The suction frame of a glass lifter grows longer by sliding 45 mm square tubes, with 7 mm corner radii, out of 60 × 60 × 4 mm square tubes, and this part guides each slide in the mouth of its outer tube. The outer tubes are cold-formed and powder-coated, so their bore and corners vary from lot to lot, and a weld bead runs along the middle of one inner wall; through the opposite wall comes the Ø20 body of a locking plunger, 71 mm from the mouth. The guide must stay put while the slide moves by hand, bear about 5 kN sideways when the frame is fully out, act as the slide's end stop, with its inner end 130 mm from the mouth, where a plastic shoe round the slide's tail runs against it, and work outdoors without grease; 600 a year.

The unknown here is the tube's bore, so the wall thickness has to be easy to change. Powder-printed PA12 allows that without a tool: the drawn wall is 3 mm, and each lot of tubes gets the wall that fits. A mould would fix one size.

The liner is a square sleeve 130 mm long. A 14 mm slot along one side clears the weld bead and lets the sleeve spring to the bore. Outer corners of 6 mm radius keep off the tube's own corners. It has 0.2 mm of room on each side outside, and 0.3 mm inside for the slide.

A 20.4 mm hole opposite the slot fits round the plunger's body, which pins the liner in place against the end stop's push. At 5 kN the slide's flat beside the slot, about 17 mm wide in all, sees 2.3 MPa if it bears on the full 130 mm. The slide leans, though, and presses hardest at the mouth: on a quarter of that length it is 9 MPa, which dry nylon still bears, since printed PA12 yields near 45 MPa. Chamfered ends lead the slide in.

The model, in FreeCAD:

```python
"""Tube liner. It lies in a main tube's mouth, where the plunger's body pins it.
The origin is the liner's middle: the mouth is at x = 65, the plunger on the +z side and the weld bead on the -z side."""

import FreeCAD as App
import Part
from FreeCAD import Vector

PLUNGER_THREAD = 20
FRAME_TUBE = (60, 60, 4, 7)
SLIDE_TUBE = (45, 45, 4, 7)
ARM_SLEEVE = (70, 70, 4, 8)
ROW_X = 650
LOCK_X = 545
LINER_L = 130
LINER_PLAY = 0.2
SLIDE_PLAY = 0.3
LINER_R = 6
SEAM_GAP = 14
Z = Vector(0, 0, 1)
TUBE_HALF = FRAME_TUBE[0] / 2
MAIN_END = ROW_X - TUBE_HALF - ARM_SLEEVE[2]


def drill(shape, d, points, way, depth):
    """Holes that start at points and run along way."""
    return shape.cut([Part.makeCylinder(d / 2, depth, Vector(*p), way) for p in points])


def rounded_bar(length, side, radius):
    """A square bar along x, centred on the origin, with rounded corners."""
    bar = Part.makeBox(length, side, side, Vector(-length / 2, -side / 2, -side / 2))
    return bar.makeFillet(radius, [e for e in bar.Edges if abs(e.CenterOfMass.x) < 1e-6])


def slide_bush(length):
    """A split plastic sleeve along x, between a main tube and a slide tube. It springs to the bore, the gap takes the bead of the main tube's seam,
    and its corners suit every radius of EN 10219. It is sintered with a wall of 2 to 4, chosen for each lot of tubes as gauged after coating."""
    outside, inside = FRAME_TUBE[0] - 2 * (FRAME_TUBE[2] + LINER_PLAY), SLIDE_TUBE[0] + 2 * SLIDE_PLAY
    sleeve = rounded_bar(length, outside, LINER_R).cut(rounded_bar(length, inside, SLIDE_TUBE[3]))
    sleeve = sleeve.Solids[0]
    ends = [e for e in sleeve.Edges if abs(abs(e.CenterOfMass.x) - length / 2) < 1e-6]
    sleeve = sleeve.makeChamfer(0.6, ends)
    gap = Part.makeBox(length, SEAM_GAP, TUBE_HALF, Vector(-length / 2, -SEAM_GAP / 2, -TUBE_HALF))
    return sleeve.cut(gap)


liner = slide_bush(LINER_L)
liner = drill(liner, PLUNGER_THREAD + 2 * LINER_PLAY, [(LOCK_X - MAIN_END + LINER_L / 2, 0, 0)], Z, TUBE_HALF)

result = liner
Part.show(result)
```
